A UK plug's fuse is changed from the pin face. This part closes the opening and brings the fuse out. Heights are from the face, inwards.

- Opening 28.2 x 11.0 mm, 4.4 deep; behind it a chamber 26.6 x 9.4.
- Fuse to BS 1362: 25.4 long, at most 26.2, with 6.35 mm caps 5.5 long and a 6.0 mm ceramic barrel between. Its axis lies at 4.9, along the opening.
- Two spring clips hold the caps. They are 6.4 long, 7.3 over their free legs, centred 9.5 either side of the middle, and reach down to 1.8. Drawing the fuse may take 35 N.
- A notch at the middle of one long side lets a screwdriver in behind the part.
- Surface path from caps to face: at least 5 mm.
- Users must not be able to fit it wrongly.
- 100,000 a year, flame-retardant.

Prising the lid has to draw the fuse, so the lid grips the barrel with two claws whose barbs reach 0.4 mm over it. Snapping on bends a claw 1.4 thick over 4.9 mm: 1.5 x 1.4 x 0.4 / 4.9² = 3.5% strain. That calls for unfilled PA6 V0, since a glass-filled grade would crack. In the chamber the claws have under 0.2 mm a side to open, so they cannot let go.

The lid is 27.9 x 10.7 mm, 0.15 clear all round, with a 1.5 mm floor. At each end a cup rises to 4.4 round the clip and cap. The path over its rim and down the outside is 0.7 + 4.4 = 5.1 mm. The cups' ends also centre a standard fuse within 0.45 and still admit the longest.

The claws stand diagonally opposite, so the part is the same after half a turn and fits either way round. It is injection moulded, with slides for the barbs.

The part in OpenSCAD (millimetres):

```openscad
/* Fuse carrier.

   The chamber's lid, which fits either way round: two cups cover the clips and stop the fuse's ends, two claws snap round its barrel.
   Inside the chamber the claws have no room to open, so the lid always draws the fuse. */

$fn = 96;

FINE_DRAFT = 0.5;
SKIN = 1.5;
FUSE_L = 25.4;
FUSE_CAP_L = 5.5;
FUSE_BARREL_D = 6;
FUSE_AT = [5.5, 10.9, 4.9];
CHAMBER_L = 26.6;
CHAMBER_W = 9.4;
// the lid's cups reach up to the ledge: 5 of creepage from the fuse to the face
LEDGE = 0.8;
LEDGE_Z = 4.4;
CUP_L = 10;
LID_PLAY = 0.15;
LID_L = CHAMBER_L + 2 * LEDGE;
LID_W = CHAMBER_W + 2 * LEDGE;
CLAW_L = 3;
CLAW_T = 1.4;
CLAW_BARB = 0.4;
CLAW_ANGLE = 30;
CLAW_TOP = 7.8;

length = LID_L - 2 * LID_PLAY;
width = LID_W - 2 * LID_PLAY;
radius = FUSE_BARREL_D / 2;
tip = radius - CLAW_BARB;
inner = radius + 0.15;
slope = tan(CLAW_ANGLE);
catch = FUSE_AT.z + sqrt(pow(radius, 2) - pow(tip, 2));
eps = 0.01;

// Block with rounded corners; l, w and r are taken at its foot, a positive taper narrows it upwards.
module drafted_block(l, w, h, r, taper) {
    hull()
        for (x = [-1, 1], y = [-1, 1])
            translate([x * (l / 2 - r), y * (w / 2 - r), 0])
                cylinder(h = h, r1 = r, r2 = r - h * tan(taper));
}

// Opening between the cups, right across the lid.
module gap() {
    half = length / 2 - CUP_L;
    top = half + LEDGE_Z * tan(FINE_DRAFT);
    translate([0, 0, SKIN])
        rotate([90, 0, 0])
            linear_extrude(height = LID_W, center = true)
                polygon([[-half, 0], [half, 0], [top, LEDGE_Z], [-top, LEDGE_Z]]);
}

module cup() {
    drafted_block(CUP_L - 2 * LEDGE, width - 2 * LEDGE, LEDGE_Z, 0.3, -FINE_DRAFT);
}

module barrel() {
    translate([0, 0, FUSE_AT.z])
        rotate([0, 90, 0])
            cylinder(h = FUSE_L - 2 * FUSE_CAP_L, r = radius, center = true);
}

// The claw's root sinks into the skin by eps.
module claw() {
    rotate([90, 0, 90])
        linear_extrude(height = CLAW_L)
            polygon([
                [inner, SKIN - eps], [inner + CLAW_T, SKIN - eps],
                [inner + CLAW_T, SKIN], [inner + CLAW_T - 0.06, CLAW_TOP],
                [tip + (CLAW_TOP - catch) * slope, CLAW_TOP],
                [tip, catch], [inner, catch - (inner - tip) / slope],
            ]);
}

module fuse_carrier() {
    difference() {
        drafted_block(length, width, LEDGE_Z, 0.6, FINE_DRAFT);
        gap();
        for (x = [-(length - CUP_L) / 2, (length - CUP_L) / 2])
            translate([x, 0, SKIN])
                cup();
        barrel();
    }
    for (angle = [0, 180])
        rotate([0, 0, angle])
            claw();
}

fuse_carrier();
```
